The outer of two nested baskets in a pool robot's filter. Dirty water comes up from below and leaves through its walls.

Datum: centre of the opening it hangs in, top of the collar; depths run down.

- Opening 244.6 x 122.6 mm.
- Inlet spigot: 177 x 27 mm outside, centred 22 mm toward the front, from 182 deep up to 165. Leakage there bypasses the filter.
- Guide ribs at 163 deep leave 237.6 x 100.2 mm. The tub's floor is 202 deep.
- All four walls carry 60 micron polypropylene weave.
- A non-return flap, 178 x 30 mm, covers the inlet; its four 4 mm studs suit a 2 mm wall, at ±22 and ±66 mm, 9.5 mm ahead of the spigot's centre.
- An inner basket, 236 x 114 mm at the rim, rests on top. The cover's catches grip under the rim's ends.
- 1 kg of wet leaves, lifted out by hand.
- 30,000 a year.

The weave is polypropylene, so the frame is PP too and the panels weld straight on, without glue or clips.

The basket tapers from 243 x 121 mm at the rim to 236 x 97 at its floor. It drops in easily, the ribs centre its foot, and the mould core draws out. A flange, 5 mm wide and 2 thick, hangs on the collar and gives the catches an edge.

From the floor, 180 mm deep, a chimney rises 45 mm round the spigot. Nominal play is 0.2 mm on the long sides and 0.8 at the ends, which keeps leakage small, and a flared foot finds the spigot. The flap lies on the chimney's top, so it shuts above the settled dirt.

The walls are mostly window. Each long wall has eight, about 46 mm wide, and each short wall two. Bars, 6 mm wide, support the weave between them. Four slides form the windows against the core.

The model, in FreeCAD:

```python
"""Fine basket, the outer of the two. z runs up and y to the rear; the brief's datum lies at (0, -55, 220)."""

import math
import FreeCAD as App
import Part
from FreeCAD import Vector

WALL = 2.5
DRAFT = 0.6
MOUTH_Y = -77
SPIGOT_HALF = 86
SPIGOT_W = 22
STUD_D = 4
BASKET_Y, BASKET_Z, COLLAR_Z, BASKET_WALL, BASKET_R = -55, 40, 220, 2, 14
BASKET_HALF, BASKET_DEPTH = (118, 121.5), (48.5, 60.5)  # half sizes of the fine basket at its floor and its rim
FLANGE_W = 5
MESH_LAP = 4
CHIMNEY_OUT = WALL + 0.2
CHIMNEY_LONG = 0.6
CHIMNEY_Z = 85
FLAP_STUDS = [(x, MOUTH_Y - 9.5) for x in (-66, -22, 22, 66)]


def lean(height, angle=DRAFT):
    return abs(height) * math.tan(math.radians(angle))


def outline(x0, x1, y0, y1, z, r):
    """A level rectangle, with radii at its corners."""
    corners = [(x1 - r, y0 + r, -90), (x1 - r, y1 - r, 0), (x0 + r, y1 - r, 90), (x0 + r, y0 + r, 180)]
    arcs = [Part.makeCircle(r, Vector(x, y, z), Vector(0, 0, 1), a, a + 90) for x, y, a in corners]
    edges = []
    for a, b in zip(arcs[-1:] + arcs, arcs):
        edges += [Part.makeLine(a.valueAt(a.LastParameter), b.valueAt(b.FirstParameter)), b]
    return Part.Wire(edges)


def block(x0, x1, y0, y1, z0, z1, r, angle=DRAFT):
    """A rib, pad or pocket of these sizes at z0 that narrows toward z1."""
    d = lean(z1 - z0, angle)
    return Part.makeLoft([outline(x0, x1, y0, y1, z0, r), outline(x0 + d, x1 - d, y0 + d, y1 - d, z1, r - d)], True, True)


def size(pair, z):
    """The basket's half size at a height."""
    return pair[0] + (pair[1] - pair[0]) * (z - BASKET_Z) / (COLLAR_Z - BASKET_Z)


def basket_form(z0, z1, d=0):
    """The fine basket's outside between two heights, inset by d."""
    wires = []
    for z in (z0, z1):
        w, h = size(BASKET_HALF, z) - d, size(BASKET_DEPTH, z) - d
        wires.append(outline(-w, w, BASKET_Y - h, BASKET_Y + h, z, BASKET_R - d))
    return Part.makeLoft(wires, True, True)


def rim_block(out, z0, z1):
    """A block on the outline of the basket's rim, larger by out."""
    w, h = BASKET_HALF[1] + out, BASKET_DEPTH[1] + out
    return block(-w, w, BASKET_Y - h, BASKET_Y + h, z0, z1, BASKET_R + out, 0)


def basket_windows():
    """Cutters for the windows in the front, right, rear and left walls."""
    z0, z1, rail, windows = BASKET_Z + 6, COLLAR_Z - 6, 3, []
    across = Vector(-1, 0, 0)
    for turn, out, wide_pair in ((0, BASKET_DEPTH, BASKET_HALF), (90, BASKET_HALF, BASKET_DEPTH), (180, BASKET_DEPTH, BASKET_HALF), (270, BASKET_HALF, BASKET_DEPTH)):
        # each wall is drawn at the front, then turned into place
        a, b = (Vector(0, BASKET_Y + BASKET_WALL - size(out, z), z) for z in (z0, z1))
        height = (b - a).Length
        up = (b - a) * (1 / height)
        start = a + across.cross(up) * 0.5
        narrow, wide = size(wide_pair, z0) - BASKET_R, size(wide_pair, z1) - BASKET_R
        columns = 4 if narrow > 60 else 1

        def corner(v, n, s):
            x = (narrow + (wide - narrow) * v / height - MESH_LAP + rail) * (2 * n / columns - 1) + s * rail
            return start + across * x + up * v

        for v0, v1 in ((MESH_LAP, height / 2 - rail), (height / 2 + rail, height - MESH_LAP)):
            for k in range(columns):
                points = [corner(v0, k, 1), corner(v0, k + 1, -1), corner(v1, k + 1, -1), corner(v1, k, 1)]
                face = Part.Face(Part.makePolygon(points + points[:1]))
                window = face.extrude(Vector(0, -(BASKET_WALL + 1), 0))
                windows.append(window.rotated(Vector(0, BASKET_Y, 0), Vector(0, 0, 1), turn))
    return windows


def basket_frame():
    """A tapered frame with a flange, and windows for the mesh."""
    top = COLLAR_Z + BASKET_WALL
    frame = basket_form(BASKET_Z, top).fuse(rim_block(FLANGE_W, top - BASKET_WALL, top)).removeSplitter()
    frame = frame.cut(basket_form(BASKET_Z + BASKET_WALL, top + 1, BASKET_WALL))
    return frame.cut(basket_windows())


def spigot_block(out, z0, z1, angle=DRAFT):
    """A block on the outline of the spigot's bore, larger by out, and a little longer."""
    half = SPIGOT_HALF + CHIMNEY_LONG + out
    return block(-half, half, MOUTH_Y - SPIGOT_W / 2 - out, MOUTH_Y + SPIGOT_W / 2 + out, z0, z1, 5 + out, angle)


basket = basket_frame()
basket = basket.fuse(spigot_block(CHIMNEY_OUT + BASKET_WALL, BASKET_Z + 1, CHIMNEY_Z))  # chimney over the tub's spigot; its flap shuts both stages
basket = basket.cut(spigot_block(CHIMNEY_OUT, BASKET_Z, CHIMNEY_Z - BASKET_WALL))
basket = basket.cut(spigot_block(CHIMNEY_OUT + 1.3, BASKET_Z, BASKET_Z + 2.4, 30))
basket = basket.cut(block(-SPIGOT_HALF, SPIGOT_HALF, MOUTH_Y - 5, MOUTH_Y + 12.5, CHIMNEY_Z - BASKET_WALL - 1, CHIMNEY_Z + 1, 4, 0))
basket = basket.cut([Part.makeCylinder((STUD_D + 0.1) / 2, BASKET_WALL, Vector(x, y, CHIMNEY_Z - BASKET_WALL)) for x, y in FLAP_STUDS])

result = basket
Part.show(result)
```
